A plastic control box sits on a sloping 20 mm tube. Two equal cross bars, one under each end of the box, join them; 120 are needed a year.

For each bar:
- It lies square across the tube, with the tube under its middle, and is welded to it.
- Two M6 studs come down through the box's floor, 111 mm either side of the middle, and reach 9.5 mm below the floor.
- The studs pull the floor down flat on the bar.
- A rubber washer, 12 mm across and 3 mm thick, seals each stud hole from below. It must be squeezed by about a fifth, however hard the stud is tightened.
- One corner may be loaded with 200 N when somebody leans on the box.
- Spray and hosing.

The washers must not be crushed, so the bar sets their squeeze. Each lies in a recess 14 mm wide and 2.35 mm deep. When the floor meets the bar, the 3 mm rubber has lost 0.65 mm, or 22 %, and cannot lose more.

The bar is 304 flat, 25 × 8 mm, sawn to 250 mm. The recesses are milled and the M6 holes tapped right through. Below the recess 5.65 mm of thread is left, nearly one diameter, and the stud fills all of it.

A load of 200 N at one stud acts 111 mm from the tube's crown, where the flat bar touches it: 22.2 N m on 267 mm³, or 83 MPa. At 5 mm thick it would be 213 MPa, just past the yield of about 205, with hardly any thread under the recess.

The ends run 14 mm past the holes.

CAD program (OpenSCAD, mm):

```openscad
// Box bar. Its recesses hold the washers that seal the stud holes in the box's floor; the studs draw the floor on to the bar, which squeezes the washers by a fifth.

$fn = 96;

BAR_L = 250;
BAR_W = 25;
BAR_T = 8;
BAR_SEAT_D = 14;
BAR_SEAT_DEPTH = 2.35;
BOX_BOLTS = [224, 222];
eps = 0.01;

module tapped_pad(length, width, height, span, size) {
    difference() {
        translate([-length / 2, -width / 2, 0])
            cube([length, width, height]);
        for (side = [-1, 1])
            translate([side * span / 2, 0, -eps])
                cylinder(d = size, h = height + 2 * eps);
    }
}

BAR_SEATS = [for (side = [-1, 1]) [side * BOX_BOLTS[1] / 2, 0, BAR_T]];

difference() {
    tapped_pad(BAR_L, BAR_W, BAR_T, BOX_BOLTS[1], 6);
    for (seat = BAR_SEATS)
        translate(seat - [0, 0, BAR_SEAT_DEPTH])
            cylinder(d = BAR_SEAT_D, h = BAR_SEAT_DEPTH + eps);
}
```
